A safety lidar at the robot's front has to look slightly down, by 1°, and its aim is set against a target after assembly. Your part holds the lidar and is what gets tilted. One per robot, 300 a year.

The lidar's underside is the datum. The lidar is 80 mm square, weighs 0.67 kg and has four M4 threads in its underside, 40 mm across the robot by 36 mm along it. Its cables leave downward from the middle, inside a 20 mm circle.

On each side stands an upright, with inner faces 126 mm apart. Both are set against your part before their feet are screwed down, and each can move 0.8 mm either way for it. Each has two vertical slots, 5.5 mm wide and 9.5 mm long, 36 mm apart along the robot and centred 22 mm below the datum. They are reached only from outside.

The robot's floor lies 92 mm below. Allow for shocks of 5 g over floor joints; the aim must not shift.

At 5 g the lidar pulls with only 33 N, so the part is sized for stiffness and threads. A channel does the job: a flat top for the lidar and two flanges that lie against the uprights. It is laser cut from 3.04 mm S235, bent twice and zinc plated.

The channel is 126 mm wide outside, so it fills the space between the uprights and clamping does not spread it. What the bends miss of that width, the uprights' feet take up. The flanges reach 32 mm below the lidar, 10 mm past the slots' centre. It is 56 mm long, enough for screws 36 mm apart.

Nobody can hold a nut inside, so the flanges are tapped M5. The slots let each screw move 2 mm up or down. Over 36 mm that covers the 1° dip several times, and a difference between the sides corrects roll.

The top has four 4.5 mm holes for the lidar's screws and a 22 mm hole for its cables.

The part in FreeCAD (millimetres):

```python
"""Lidar cradle. Drawn level, at its height over the ground."""

import math

import FreeCAD as App
import Part
from FreeCAD import Vector


def sind(angle):
    return math.sin(math.radians(angle))


def cosd(angle):
    return math.cos(math.radians(angle))


def circle_of(diameter, count, start=0):
    return [(diameter / 2 * cosd(start + 360 * k / count), diameter / 2 * sind(start + 360 * k / count)) for k in range(count)]


def grid_of(across, along):
    return [(i * across / 2, j * along / 2) for j in (-1, 1) for i in (1, -1)]


CLEAR = {3: 3.4, 4: 4.5, 5: 5.5, 6: 6.6, 8: 9, 10: 11}  # ISO 273 clearance holes
SHEET = 3.04
SCANNER_Z = 123
SCANNER_SCREWS = (40, 36)
CRADLE_W = 126
CRADLE_H = 32
STAND_L = 56
TILT_Z = 101
TILT_SCREWS = 36


def rod(d, z0, z1, at=(0, 0)):
    return Part.makeCylinder(d / 2, z1 - z0, Vector(*at, z0))


def holes(places, d, z0, z1):
    return [rod(d, z0, z1, at) for at in places]


def block(width, height, radius):
    """A block on the cradle's lower edge, with its two long top edges rounded."""
    box = Part.makeBox(width, STAND_L, height, Vector(-width / 2, -STAND_L / 2, SCANNER_Z - CRADLE_H))
    top = box.BoundBox.ZMax
    edges = [e for e in box.Edges if abs(e.CenterOfMass.z - top) < 0.01 and abs(e.CenterOfMass.x) > 1]
    return box.makeFillet(radius, edges)


def folded(width, height, thickness):
    """A strip folded down at both sides, with an inner radius of one thickness."""
    outer = block(width, height, 2 * thickness)
    inner = block(width - 2 * thickness, height - thickness, thickness)
    return outer.cut(inner)


TILT_HOLES = circle_of(TILT_SCREWS, 2)

under = SCANNER_Z - SHEET
part = folded(CRADLE_W, CRADLE_H, SHEET)
part = part.cut([*holes(grid_of(*SCANNER_SCREWS), CLEAR[4], under, SCANNER_Z), rod(22, under, SCANNER_Z)])
part = part.cut([Part.makeCylinder(5 / 2, 2 * CRADLE_W, Vector(-CRADLE_W, y, TILT_Z + z), Vector(1, 0, 0)) for y, z in TILT_HOLES])

result = part.removeSplitter()
Part.show(result)
```
